- The job: carry a 7.8 kg battery from below and close the frame that it hangs in. Battery and hatch come out as one.
- Datum: centre of the battery's underside, which is level with the frame's underside.
- Battery: 140 mm square, M6 threads 12 mm deep at (±55, ±55). Two hand recesses, 24 × 80 mm and 20 mm deep, at (±35, 0), long side along y.
- Frame: M5 threads at (±80, ±28). A spring catch on top of it holds the battery, with up to 500 N, until a thumb lets it go.
- On its way out along x the hatch passes between posts 159 mm apart and slides on a flat plate.
- Load: 77 N at rest, plus the jolts of walking.
- Rain and grit from below.
- Yearly need: three.

The hatch slides on its lower face, so nothing may stand out there. The four M6 battery screws are countersunk. Their heads take 3.4 mm of depth, and a 5 mm plate leaves 1.6 mm under them. The load of 77 N would allow less.

At 150 mm wide it has 4.6 mm of room to each post. Along x it is 176 mm long, which puts the M5 frame screws 8 mm from its ends. These have plain 5.5 mm holes, since they are undone before the hatch moves.

Two openings of 24 × 80 mm match the battery's recesses, so two hands can hold the weight from below. The frame's catch carries it while the screws come out; only then do the hands take it, and a thumb lets the catch go. Their corners are rounded to 10 mm.

It is laser-cut from 6061, drilled and countersunk in a jig, and painted.

The model, in FreeCAD:

```python
"""Battery hatch."""

import FreeCAD as App
import Part
from FreeCAD import Vector

BATTERY_SCREWS = 110
HAND_HOLES, HAND_HOLE = [(35, 0), (-35, 0)], (24, 80, 20)  # two hands hold the battery from below
FRAME_HALF = 88
HATCH_T, HATCH_W, HATCH_SCREWS = 5, 150, (160, 56)  # the hatch passes between the stand's posts
CLEAR = {2.5: 2.9, 3: 3.4, 4: 4.5, 5: 5.5, 6: 6.6, 8: 9}
SUNK_HEAD = {5: 11.2, 6: 13.44, 8: 17.92}  # ISO 10642


def grid(width, length):
    return [(x * width / 2, y * length / 2) for x, y in ((-1, -1), (1, -1), (1, 1), (-1, 1))]


def rounded_plate(width, length, radius, x=0, y=0):
    plate = Part.makeBox(width, length, HATCH_T, Vector(x - width / 2, y - length / 2, -HATCH_T))
    return plate.makeFillet(radius, [e for e in plate.Edges if e.BoundBox.ZLength > HATCH_T / 2])


HATCH_SUNK = [Vector(*p, -HATCH_T) for p in grid(BATTERY_SCREWS, BATTERY_SCREWS)]

hatch = rounded_plate(2 * FRAME_HALF, HATCH_W, 10)
for x, y in grid(*HATCH_SCREWS):
    hatch = hatch.cut(Part.makeCylinder(CLEAR[5] / 2, HATCH_T, Vector(x, y, -HATCH_T)))
for x, y in HAND_HOLES:
    hatch = hatch.cut(rounded_plate(*HAND_HOLE[:2], 10, x, y))
for p in HATCH_SUNK:  # flush, so that it slides over the stand's base
    hole_r, head_r = CLEAR[6] / 2, SUNK_HEAD[6] / 2
    hatch = hatch.cut(Part.makeCylinder(hole_r, HATCH_T, p))
    hatch = hatch.cut(Part.makeCone(head_r, hole_r, head_r - hole_r, p))  # 90 degrees

result = hatch
Part.show(result)
```
